A sliding vice is held on its profile rail by an air clamp that grips the rail beside one of the vice's guide blocks, and this part ties the clamp to the vice against 1,200 N along the rail. From the middle of the block's top face, the block is 84 long and 48 wide, and the vice's flat base lies on it, reaching 27 each way along the rail and at least 80 each way across it; the clamp spans 43 to 78 along the rail, its top 4 mm lower than the block's, with M6 threads at 50.5 and 70.5, 10 either side of the rail's middle. The vice's draw bar slides over these threads, its underside 6 above the block's top. Chips and coolant mist reach it, and 200 are needed a year.

The clamp's top is 4 lower than the block's, so a flat 4 mm plate under the vice's base bridges the two without a step or a spacer. It is laser cut from S355 and zinc plated against the mist.

The guide block is in the way, so the plate is a fork: 105 by 94 outside, with a notch 50 wide that clears the block by 1 each side and at its end. Two arms 22 wide run back under the base, each with two 6.6 holes, 36 apart along the rail and 72 across it. The web takes the clamp's four screws, whose button heads, 3.3 high, stay 2.7 below the draw bar.

At a hole, each arm carries 600 N on 15.4 by 4, about 10 MPa, as long as the clamp's grip on the rail keeps it from tilting. Along the rail the plate is stiff, but it gives a little up and down, so the clamp can find its own height on the rail.

CAD program (CadQuery, mm):

```python
"""Lock plate. x runs along the rail toward the clamp, z up; the middle of the guide block's top face is at (-15, 270, 625)."""

import cadquery as cq

CLEARANCE = {3: 3.2, 4: 4.5, 5: 5.5, 6: 6.6, 8: 9, 10: 11, 12: 13.5, 20: 22}


def around(middle, size):
    return middle - size / 2, middle + size / 2


def mid(span):
    return (span[0] + span[1]) / 2


def extent(span):
    return abs(span[1] - span[0])


# A profile rail and its ball block, ISO 12090-1.
GUIDE_25_TOP = 40
GUIDE_25_BLOCK = (84, 48, 58)
BEAM_Z = (210, 570)
SEAT = (50, 15)
SEAT_TOP = BEAM_Z[1] + SEAT[1]
VICE_RAIL_Y = (-185, 270)
VICE_Z = SEAT_TOP + GUIDE_25_TOP
WEB_X = (-25, -5)
BASE_X = (-42, 12)
LOCK_X = (28, 63)
LOCK_Y = VICE_RAIL_Y[1]
LOCK_PLATE = 4


def oblong(us, vs, radius, zs):
    """A rectangular plate with round corners."""
    return (
        cq.Workplane("XY", origin=(mid(us), mid(vs), min(zs)))
        .rect(extent(us), extent(vs))
        .extrude(extent(zs))
        .edges("|Z")
        .fillet(radius)
    )


zs = (VICE_Z - LOCK_PLATE, VICE_Z)
plate = (
    oblong((BASE_X[0], LOCK_X[1]), around(LOCK_Y, 94), 4, zs)
    .cut(oblong((BASE_X[0] - 10, LOCK_X[0]), around(LOCK_Y, GUIDE_25_BLOCK[1] + 2), 2, zs))
    .faces(">Z")
    .workplane(origin=(mid(LOCK_X), LOCK_Y, VICE_Z))
    .rarray(20, 20, 2, 2)
    .hole(CLEARANCE[6])
    .faces(">Z")
    .workplane(origin=(mid(WEB_X), LOCK_Y, VICE_Z))
    .rarray(36, 72, 2, 2)
    .hole(CLEARANCE[6])
)

result = plate
```
